When a warehouse vehicle has lost all power, its two front castors are wound down by hand until the drive wheel leaves the floor. This part carries a castor and does the winding. It runs in a fixed M24 x 3 nut, 36 mm long. From the nut's lower face, the castor's head bears 10 mm below, with an M12 stem 15 mm long pointing up. The deck's top is 169 mm above, with a 28 mm hole for a socket. The part enters the nut from below, moves down by 33 mm and must not come out. It lifts 800 N, and in normal use it must stay put under vibration. The yearly need is 40.

The part is turned from C45, 103 mm long. Below the thread a 40 mm flange, 10 mm thick, tightens against the nut in normal use and keeps the spindle from working loose. The castor's stem screws into an M12 thread 18 mm deep. Even at the 19.6 mm thread relief, 3.8 mm of wall remains round it.

Above the thread, the 20 mm neck and the 17 mm hexagon pass through the nut's 21 mm core, so the spindle goes in from below. A 6 mm pin is then driven through a cross hole 72 mm up. Its lower edge meets the nut after 33 mm, which is eleven turns.

At a friction of 0.15 the thread needs about 2.4 mm x 800 N = 1.9 Nm, easy with a small socket wrench. The hexagon's top lies 76 mm below the deck's surface.

The part in FreeCAD (millimetres):

```python
"""Jack spindle. Runs with its flange tightened against the nut. Eleven turns down, with 2.5 Nm on a socket through the deck, take up the castor's spring and lift
the drive wheel 10 off the floor: a dead vehicle then rolls and steers by hand on castors and rear wheels, whatever its brake and steering do."""

import FreeCAD as App
import Part
from FreeCAD import Vector
from math import cos, pi, radians, sin

CASTOR_STEM = (12, 15)
JACK_D = 24
JACK_TRAVEL = 33
JACK_RELIEF = (19.6, 6)
JACK_NUT = (36, 36)
JACK_FLANGE = (40, 10)
JACK_NECK = (20, 12)
JACK_HEX = (17, 14)
X, Z = Vector(1, 0, 0), Vector(0, 0, 1)


def circle_of(count, diameter, start=0):
    return [(diameter / 2 * cos(a), diameter / 2 * sin(a)) for a in (radians(start + 360 * k / count) for k in range(count))]


def drilled(shape, d, point, way, depth):
    """Blind hole that ends in a drill's point."""
    shape = shape.cut(Part.makeCylinder(d / 2, depth, point, way))
    return shape.cut(Part.makeCone(d / 2, 0, 0.3 * d, point + way * depth, way))


def tapped(shape, d, point, way, depth):
    """Blind thread, with the core drilled three pitches further."""
    shape = shape.cut(Part.makeCylinder(d / 2, depth, point, way))
    return drilled(shape, TAP_DRILL[d], point, way, depth + 3 * PITCH[d])


PITCH = {3: 0.5, 4: 0.7, 5: 0.8, 6: 1, 8: 1.25, 10: 1.5, 12: 1.75, 24: 3}
TAP_DRILL = {3: 2.5, 4: 3.3, 5: 4.2, 6: 5, 8: 6.8, 10: 8.5, 12: 10.2, 24: 21}


def turned(points):
    """A round piece from its half section, as (diameter, z), revolved about z."""
    corners = [Vector(d / 2, 0, z) for d, z in points]
    return Part.Face(Part.makePolygon(corners + corners[:1])).revolve(Vector(0, 0, 0), Z, 360)


SPRING_PIN, STEM_THREAD = (6, 32), CASTOR_STEM[1] + 3
JACK_PIN_Z = JACK_NUT[1] + JACK_TRAVEL + SPRING_PIN[0] / 2
JACK_THREAD_END = JACK_PIN_Z - 5
JACK_HEX_Z = JACK_THREAD_END + JACK_NECK[1]
JACK_TOP = JACK_HEX_Z + JACK_HEX[1]


def jack_profile():
    (flange, thick), (root, relief), neck = JACK_FLANGE, JACK_RELIEF, JACK_NECK[0]
    return [(0, -thick), (flange - 1, -thick), (flange, 0.5 - thick), (flange, 0), (root, 0), (root, relief), (JACK_D, relief), (JACK_D, JACK_THREAD_END - 2),
            (neck, JACK_THREAD_END), (neck, JACK_TOP - 1.5), (neck - 3, JACK_TOP), (0, JACK_TOP)]


def jack_hexagon():
    corners = [Vector(x, y, JACK_HEX_Z) for x, y in circle_of(6, JACK_HEX[0] / cos(pi / 6))]
    return Part.Face(Part.makePolygon(corners + corners[:1]))


spindle = turned(jack_profile())
around_hexagon = Part.makeCylinder(JACK_D / 2, JACK_HEX[1], Vector(0, 0, JACK_HEX_Z))
around_hexagon = around_hexagon.cut(jack_hexagon().extrude(Z * JACK_HEX[1]))
spindle = spindle.cut(around_hexagon)
spindle = spindle.cut(Part.makeCylinder(SPRING_PIN[0] / 2, JACK_D, Vector(-JACK_D / 2, 0, JACK_PIN_Z), X))  # the pin that ends its travel
spindle = tapped(spindle, CASTOR_STEM[0], Vector(0, 0, -JACK_FLANGE[1]), Z, STEM_THREAD)

result = spindle
Part.show(result)
```
